- Ties a platform's corner post to the floor, so that the robot on it cannot shift the platform.
- Datum: the levelling foot's vertical axis at floor level.
- The post's flat underside is 65 mm up as drawn, and levelling can raise it by 20 mm. An M16 stem runs through it, with a lock nut below.
- The foot's disc is 40 mm across.
- The post overhead reaches 40 mm from the axis, with its top 223 mm up, and rails run inward from two of its sides, 112 mm up. The floor anchor, M12, must be drilled and tightened clear of them.
- Load: a blocked base joint twists the platform with 1000 N m. Four corners, each 806 mm from the middle, share it, about 310 N each along the floor.
- Scraped by boots and tools, on damp concrete at times.
- 160 a year.

The tab has to come from under the post down to the floor, past the foot. A strip folded to a Z does that in one piece, and the foot's lock nut clamps its upper leg against the post.

It is 4 mm S235, 50 mm wide. The upright's inner face stands 26 mm from the axis, 6 mm clear of the foot's disc. The 14 mm anchor hole lies 62 mm out, beyond the post. With the tab swung square to a side without a rail, the hole's middle is 22 mm from the post's face, and a socket comes straight down. A hammer drill is too wide for that gap, so it takes a long bit, 12 × 450 mm, which keeps the machine above the post's top. The upper hole is 17.5 mm for the M16 stem.

The toe meets the floor only while the post stands at 65 mm. On a post that is levelled up it hangs as much as 20 mm clear, and the anchor would bend the tab in pulling it down. So each tab comes with a set of zinc-plated steel packing plates to go under the toe: one each of 0.5, 1, 5 and 10 mm, and two of 2 mm, which fill any gap up to 20 mm in steps of 0.5 mm. They are 48 × 50 mm, like the flat of the toe's underside, with the same rounded corners and a 14 mm hole 20 mm from the outer end. A packed toe takes an anchor that is 20 mm longer, so that it still reaches as deep into the floor.

As a cantilever the upright sees 310 N × 61 mm = 18,900 N mm. On a 50 × 4 mm section that is 142 MPa, under the 235 MPa yield.

The toe's corners are rounded to 6 mm for passing feet. Zinc plating suits a piece that gets scraped and wet.

The part in CadQuery (millimetres):

```python
"""Anchor tab."""

import cadquery as cq

CLEARANCE = {3: 3.4, 4: 4.5, 5: 5.5, 6: 6.6, 8: 9, 10: 11, 12: 13.5, 16: 17.5}
POST_BOTTOM = 65  # levelling can add 20; packing plates then fill the gap under the toe
TAB_T, TAB_W, TAB_STEP, TAB_TOE, TAB_HOLE = 4, 50, 28, 82, 14
FOOT_THREAD = 16

TAB_BACK = -22
BEND_IN = 4  # inside radius
BEND_OUT = BEND_IN + TAB_T
WEB_BACK, WEB_FRONT = TAB_STEP - TAB_T / 2, TAB_STEP + TAB_T / 2

tab = (
    cq.Workplane("XZ")
    .moveTo(TAB_BACK, POST_BOTTOM)
    .lineTo(WEB_FRONT - BEND_OUT, POST_BOTTOM)
    .tangentArcPoint((WEB_FRONT, POST_BOTTOM - BEND_OUT), relative=False)
    .lineTo(WEB_FRONT, TAB_T + BEND_IN)
    .tangentArcPoint((WEB_FRONT + BEND_IN, TAB_T), relative=False)
    .lineTo(TAB_TOE, TAB_T)
    .lineTo(TAB_TOE, 0)
    .lineTo(WEB_BACK + BEND_OUT, 0)
    .tangentArcPoint((WEB_BACK, BEND_OUT), relative=False)
    .lineTo(WEB_BACK, POST_BOTTOM - TAB_T - BEND_IN)
    .tangentArcPoint((WEB_BACK - BEND_IN, POST_BOTTOM - TAB_T), relative=False)
    .lineTo(TAB_BACK, POST_BOTTOM - TAB_T)
    .close()
    .extrude(TAB_W / 2, both=True)
)
tab = tab.faces(">X").edges("|Z").fillet(6)
tab = (
    tab.faces(">Z")
    .workplane(origin=(0, 0, POST_BOTTOM))
    .pushPoints([(0, 0)])
    .hole(CLEARANCE[FOOT_THREAD])
    .pushPoints([(TAB_TOE - 20, 0)])
    .hole(TAB_HOLE)
)

result = tab
```
